Under a prosthetic knee's damper hangs a closed cup that holds oil, a return spring, a piston and a sleeve for the oil's expansion.

Depths run down from the housing's shoulder that the cup's rim meets. The housing's port is 25.5 mm in diameter, with an M27x1 thread from 5 mm to its mouth at 11 mm.

Inside, the piston's O-ring seals in a 22 mm bore and travels from 2 to 35 mm deep. The sleeve stands on the floor at 79 mm. Its flange seals in a 21.6 mm bore, with an O-ring 22 mm outside. Its inside needs air from below, and an M3 screw must reach it along the axis.

Allow for 3.5 MPa of oil pressure and 267 N of spring on the floor. From 13 mm down, where the shin's frame surrounds the cup, stay within 25 mm in diameter and 83 mm deep. Keep it light. 400 a year.

Pressure hardly stretches the wall: 3.5 MPa × 10.8 mm / 1 mm is 38 MPa. The floor works much harder. Through the sleeve and what it holds, the oil presses on it with 3.5 MPa × π × (10.8 mm)² = 1283 N, and the spring brings that to 1550 N, or 4.23 MPa over the whole floor. With a free edge, the bending moment in its middle would be 0.208 × 4.23 × 10.8² = 103 N mm per mm; the wall's grip takes off about 40. That leaves 6 × 63 / 1.5² = 168 MPa, and about twice as much, 340 MPa, at the edge of the middle hole. 7075-T6 yields near 500 MPa, so the floor holds, but it must not be made thinner. In walking the oil does little more than balance the spring, at less than 1 MPa, and the same edge sees some 80 MPa.

The moment that the wall takes off the floor bends the wall's own foot: at full pressure 6 × 40 / 1² = 240 MPa, and the pull of 1550 N adds 1550 / (π × 22.6 × 1) = 22 MPa. At 262 MPa the foot holds too, but it must not be made thinner either. A sharp corner inside would raise that stress, so the turning tool's radius of some 0.2 mm stays there.

Weight and the floor decide, so the cup is turned from 7075-T6, then honed where the piston's seal runs.

The bore has two diameters. It is 22 mm down to 40 mm, past the end of the piston seal's travel, and 21.6 mm from 41 mm to the floor. The sleeve's O-ring therefore slides through the upper part without being squeezed and grips only in the lower half.

Outside, the wall is 1.2 mm in the upper part and 1 mm at the foot, and the floor is 1.5 mm. The whole cup is 80.5 mm long. At the top are 4 mm of M27x1 thread, a plain land that fits the 25.5 mm port, and a groove for a 1 mm O-ring.

A 3.4 mm hole in the floor admits air and the M3 screw. Two 3 mm holes beside it take a pin spanner, so no flats are needed on the thin wall.

The part in build123d (millimetres):

```python
"""Spring cup."""

import math
from build123d import *

SIDES = (-1, 1)
FLOOR = -65
STILL = 0.2
CEILING = -50
CUP_PORT = [(27, 6), (26, 7.5), (25.5, 11), (24, CEILING - FLOOR)]  # M27x1
CUP_Z = FLOOR + CUP_PORT[2][1]
CUP_BORE, CUP_STEP, CUP_FOOT, CUP_FLOOR, CUP_L, CUP_THREAD_L = 22, 40, 21.6, 79, 80.5, 4
VENT_D, CUP_PIN_D, CUP_PIN_CIRCLE = 3.4, 3, 8.5  # holes in the cup's floor: for air and the charging screw, and for a pin spanner
HANGING = (Align.CENTER, Align.CENTER, Align.MAX)


def half_section(points):
    """The face (radius, z) that a round piece is revolved from; a point with a third number ends an arc of that radius."""
    corners = [Vector(p[0], 0, p[1]) for p in points]
    edges = []
    for a, b, p in zip(corners[-1:] + corners, corners, points):
        if len(p) == 2:
            edges.append(Edge.make_line(a, b))
        else:
            sag = p[2] - math.copysign(math.sqrt(p[2] ** 2 - (b - a).length ** 2 / 4), p[2])
            edges.append(Edge.make_three_point_arc(a, (a + b) / 2 + Vector((b - a).Z, 0, -(b - a).X).normalized() * sag, b))
    return Face(Wire(edges))


def groove(r, z, cord, bore, squeeze=STILL):
    """Corners of an O-ring groove centred on z, in rising z, on a land of radius r that seals in the bore."""
    half, root = {1: 0.7, 1.5: 1, 2: 1.35}[cord], bore / 2 - (1 - squeeze) * cord
    return [(r, z - half), (root, z - half), (root, z + half), (r, z + half)]


def facing(origin, way):
    """The place on a face whose outward normal is way."""
    return Plane(origin=origin, z_dir=way).location


DOWN = (0, 0, -1)
CUP_THREAD, CUP_PILOT, CUP_SEAL_AT = CUP_PORT[0][0] / 2, CUP_PORT[2][0] / 2 - 0.03, -1.7
CUP_THREAD_Z = (FLOOR - CUP_Z + CUP_THREAD_L, FLOOR - CUP_Z)
CUP_OUTSIDE = [(CUP_FOOT / 2 - 0.2, -CUP_L), (CUP_FOOT / 2 + 1, -CUP_L + 1.2), (CUP_FOOT / 2 + 1, -CUP_STEP - 4), (CUP_BORE / 2 + 1.2, -CUP_STEP - 2), (CUP_BORE / 2 + 1.2, CUP_THREAD_Z[1] - 0.7), (CUP_THREAD, CUP_THREAD_Z[1]),
               (CUP_THREAD, CUP_THREAD_Z[0] - 0.7), (CUP_PILOT, CUP_THREAD_Z[0]), *groove(CUP_PILOT, CUP_SEAL_AT, 1, CUP_PORT[2][0]), (CUP_PILOT, -0.3), (CUP_PILOT - 0.2, 0)]
SPRING_CUP = [*CUP_OUTSIDE, (CUP_BORE / 2 + 0.4, 0), (CUP_BORE / 2, -1), (CUP_BORE / 2, -CUP_STEP), (CUP_FOOT / 2, -CUP_STEP - 1), (CUP_FOOT / 2, -CUP_FLOOR), (VENT_D / 2, -CUP_FLOOR), (VENT_D / 2, -CUP_L)]
CUP_PINS = [facing((0, side * CUP_PIN_CIRCLE, -CUP_L), DOWN) for side in SIDES]

with BuildPart() as cup:
    revolve(half_section(SPRING_CUP), Axis.Z)
    with Locations(CUP_PINS):
        Cylinder(CUP_PIN_D / 2, CUP_L - CUP_FLOOR, align=HANGING, mode=Mode.SUBTRACT)

result = cup.part
```
